This piece joins the two upright stiles of a framed glass door at its head or foot. The stiles are 320 mm apart and 20 mm deep. From the door's outer edge and front face, the 4 mm pane's edge lies 51 mm in. A rubber channel round the pane is 7 mm thick, starts 7.5 mm behind the face and reaches to 49.5 mm in. The pane goes in from behind and is then held by a strip that snaps on from behind. Glass size varies by 2 mm. At the foot, 53 N of glass rests on two blocks 3 mm thick, 80 mm either side of the middle. Doors slide past one another, so nothing may stand out. 80,000 a year are needed.

One folded section has to frame the door, seat the glass and give the strip a hold, so I roll form it from 0.8 mm DC01 steel and cut it square to 320 mm.

The face is 60 mm wide. At the outer edge the sheet turns back 20 mm and returns 16 mm, which matches the stiles' depth. At the window it turns back 7.5 mm, runs 13.5 mm towards the outer edge as a lip for the rubber, then turns to the rear for 10.5 mm as a wall.

That wall stands 3 mm beyond the rubber. This covers the 2 mm variation in the glass and is the height of the setting blocks, which rest on it at the foot. The strip slides on over its free rear edge, and a barb on the strip snaps round the fold between wall and lip.

The ends are welded to the stiles and ground flush on the face. The section is open at the back, but in a door hung upright the head rail's face and lip form a gutter 13 mm deep, which the stiles close at both ends. So the door must be hung on its side, one end a little low, to drain through the stiles' open ends before powder coating.

The model, in CadQuery:

```python
"""Door rail."""

import cadquery as cq

SHEET = 0.8
DOOR_W = 460
DOOR_T = 20
STILE, DOOR_RAIL, REVEAL = 70, 60, 7.5
DOOR_RETURN = 16
WINDOW_W = DOOR_W - 2 * STILE
COVER = 9
GASKET = 1.5
GASKET_W = COVER + GASKET
EDGE_GAP = 3
POCKET, POCKET_WALL = GASKET_W + EDGE_GAP, 10.5


def fold(body, corners, radius):
    """Round the lengthwise edges that pass through the given section corners."""
    edges = [body.edges(cq.selectors.NearestToPointSelector((x, y, 0))).val() for x, y in corners]
    return body.newObject(edges).fillet(radius)


face = DOOR_RAIL
length = WINDOW_W

# Sheet folded square at each point; the metal lies on the left of the path.
points = [(-DOOR_T, DOOR_RETURN), (-DOOR_T, 0), (0, 0), (0, face), (-REVEAL, face),
          (-REVEAL, face - POCKET), (-REVEAL - POCKET_WALL, face - POCKET)]
left = [(-DOOR_T + SHEET, DOOR_RETURN), (-DOOR_T + SHEET, SHEET), (-SHEET, SHEET),
        (-SHEET, face - SHEET), (-REVEAL + SHEET, face - SHEET),
        (-REVEAL + SHEET, face - POCKET - SHEET), (-REVEAL - POCKET_WALL, face - POCKET - SHEET)]

member = (
    cq.Workplane("XY")
    .workplane(offset=-length / 2)
    .polyline(points + left[::-1])
    .close()
    .extrude(length)
)

# The last fold turns the other way, so its inside and outside swap.
member = fold(member, left[1:5] + [points[5]], SHEET)
member = fold(member, points[1:5] + [left[5]], 2 * SHEET)

result = member
```
